A satellite antenna has to stand firmly on the curved back of a small unmanned aircraft. Please design what goes between them; we need 50 a year.

The antenna is 74 mm in diameter, with a flat underside of 66 mm, and weighs 55 g. A central M10 stud, 14 mm long, reaches down and takes a 5 mm thick nut, 16 mm across flats, inside the fuselage.

The skin is 1 mm thick plastic with a 20.5 mm hole, square to the surface, on the centre line. It falls away by about 4 mm at 30 mm to either side, and is nearly straight lengthwise.

Air load and 3.8 g together stay under 5 N. Tightening the nut must not crush or dent the skin, and rain must stay out. It sits in full sun, from -20 to 50 °C.

The load is trivial; the fit and the nut's clamping force decide this piece. Its top is flat and its underside copies the fuselage, so I sinter it in PA12. Turning could not give the saddle-shaped underside, and 50 a year don't pay for a mould.

The disc is 62 mm across, just inside the antenna's flat face. It rises only 1.6 mm above the skin's crown and thickens toward the sides, where the surface drops. A gap of 0.15 mm underneath takes the adhesive, which also seals the skin's hole round the spigot. It doesn't seal the bore: on a bare top, rain would creep between the antenna and the seat and run down the 0.2 mm gap round the stud into the fuselage. So I bed the antenna on an unbroken ring of neutral-cure silicone, laid on the seat's top round the bore. The nut is tightened while the silicone is wet, which spreads it to a thin film. Whoever takes the antenna off cleans both faces and lays a new ring.

A 20 mm spigot centres it in the hole and reaches 4 mm below the outer surface, past the 1 mm skin. The nut therefore bears on the spigot and clamps antenna and seat together, with the skin outside the clamped stack. Seat and nut use 10.6 mm of the 14 mm stud. The bore is 10.4 mm. White paint protects the nylon from sun.

The model, in FreeCAD:

```python
"""Puck seat."""

import math
import FreeCAD as App
import Part
from FreeCAD import Vector

BOND = 0.15  # bond line
DRAFT = 2.7  # the shells lean in from their parting
HULL = [  # station, half width, above the axis, below it, fullness above, fullness below
    (0, 0, 0, 0, 2, 2), (15, 45, 39, 32, 2.05, 2.05), (50, 83, 73, 59, 2.1, 2.1), (105, 115, 106, 81, 2.2, 2.2),
    (200, 139, 139, 101, 2.3, 2.35), (350, 154, 165, 119, 2.45, 2.5), (520, 159, 172, 134, 2.7, 2.5), (700, 159, 165, 146, 2.8, 2.5),
    (900, 153, 146, 153, 2.8, 2.5), (1065, 142, 129, 151, 2.75, 2.45), (1260, 123, 110, 134, 2.6, 2.4), (1460, 98, 92, 105, 2.4, 2.3),
    (1710, 68, 71, 70, 2.25, 2.2), (1910, 51, 56, 51, 2.1, 2.1), (2080, 42, 43, 42, 2, 2), (2120, 40, 40, 40, 2, 2)]
FITTINGS = {"dome": (0, 955, 1, 66), "puck": (0, 1588, 1, 62), "disc": (0, 745, 1, 54), "whip": (-45, 1412, -1, 26),
            "switch": (52, 1760, -1, 26)}  # x, station, side, diameter of the seat
FITTING_SEAT = (1.6, 4)
FITTING_SPIGOT = 20
STUD_D = 10


def sin(angle):
    return math.sin(math.radians(angle))


def cos(angle):
    return math.cos(math.radians(angle))


def tan(angle):
    return math.tan(math.radians(angle))


def across(v):
    return Vector(-v.x, v.y, v.z)


def bends(xs, ys):
    """Second derivatives of the natural spline through the points."""
    ratio, rest = [0], [0]
    for k in range(1, len(xs) - 1):
        a, b = xs[k] - xs[k - 1], xs[k + 1] - xs[k]
        pivot = 2 * (a + b) - a * ratio[-1]
        ratio.append(b / pivot)
        rest.append((6 * ((ys[k + 1] - ys[k]) / b - (ys[k] - ys[k - 1]) / a) - a * rest[-1]) / pivot)
    out = [0]
    for r, q in zip(ratio[::-1], rest[::-1]):
        out.append(q - r * out[-1])
    return out[::-1]


def faired(rows, x, spread=float):
    """The row at x, on a batten laid through the given rows."""
    xs, x = [spread(r[0]) for r in rows], spread(x)
    k = min(max(sum(x >= v for v in xs) - 1, 0), len(xs) - 2)
    h = xs[k + 1] - xs[k]
    t = (x - xs[k]) / h
    row = []
    for ys in list(zip(*rows))[1:]:
        bend = bends(xs, ys)
        row.append((1 - t) * ys[k] + t * ys[k + 1] - h * h * t * (1 - t) * ((2 - t) * bend[k] + (1 + t) * bend[k + 1]) / 6)
    return row


def steps(a, b, count):
    return [a + (b - a) * k / count for k in range(count + 1)]


def spline(points):
    curve = Part.BSplineCurve()
    curve.interpolate(Points=points, Parameters=[float(k) for k in range(len(points))])
    return curve.toShape()


def oval_point(y, half, high, full, angle, lean=0):
    c, s = cos(angle), abs(sin(angle))
    r = (abs(c) ** full + s ** full) ** (-1 / full)
    return Vector((half - lean * abs(high) * r * s) * r * c, y, high * r * s)


def hull_point(s, angle, side):
    half, above, below, full_above, full_below = faired(HULL, s, math.sqrt)
    return oval_point(s, half, above if side > 0 else -below, full_above if side > 0 else full_below, angle, tan(DRAFT))


def arch_points(surface, s, inset, side):
    """Half a section of a surface, from port over the top (or under the bottom) to starboard, the inset inside it."""
    points = []
    for angle in steps(0, 90, 8):
        half = side if angle else 1
        p = surface(s, angle, half)
        along = surface(s + 0.2, angle, half) - surface(s - 0.2, angle, half)
        around = surface(s, angle + 0.1, half) - surface(s, max(angle - 0.1, 0), half)
        normal = along.cross(around).normalize() * half
        level = Vector(normal.x, 0, normal.z if angle else 0)
        p = p - level * (inset / level.Length ** 2)
        points.append(Vector(p.x if angle < 90 else 0, s, p.z if angle else 0))
    return points + [across(p) for p in points[-2::-1]]


def arch(surface, s, inset, side):
    points = arch_points(surface, s, inset, side)
    return Part.Wire([spline(points), Part.makeLine(points[-1], points[0])])


def stations(s0, s1):
    return [u * u for u in steps(math.sqrt(s0), math.sqrt(s1), max(3, round((math.sqrt(s1) - math.sqrt(s0)) * 1.1)))]


def hull(s0, s1, inset, side):
    """The solid fuselage between two stations, the inset inside its skin; side 1 or -1 gives what lies above or below the axis."""
    return Part.makeLoft([arch(hull_point, s, inset, side) for s in stations(s0, s1)], True, False, False, 8)


def on_hull(x, s, side=1):
    """The place on the skin at x and station s, with z along the outward normal."""
    low, high = 0, 180
    for _ in range(30):
        angle = (low + high) / 2
        low, high = (angle, high) if hull_point(s, angle, side).x > x else (low, angle)
    along = hull_point(s + 1, angle, side) - hull_point(s - 1, angle, side)
    normal = along.cross(hull_point(s, angle + 0.1, side) - hull_point(s, angle - 0.1, side)).normalize() * side
    return App.Placement(hull_point(s, angle, side), App.Rotation(along.cross(normal), along, normal, "ZXY"))


def fitting_place(name):
    x, s, side, _ = FITTINGS[name]
    return on_hull(x, s, side)


def rod(diameter, start, end):
    """A cylinder along z."""
    return Part.makeCylinder(diameter / 2, end - start, Vector(0, 0, start))


name = "puck"

_, s, side, diameter = FITTINGS[name]
part = rod(diameter, -14, FITTING_SEAT[0])  # the antenna is bedded on its top in a ring of silicone round the bore
part = part.cut(hull(s - 60, s + 60, -BOND, side).transformed(fitting_place(name).inverse().toMatrix()))
part = part.fuse(rod(FITTING_SPIGOT, -FITTING_SEAT[1], 1)).removeSplitter()
part = part.cut(rod(STUD_D + 0.4, -15, 15))

result = part
Part.show(result)
```
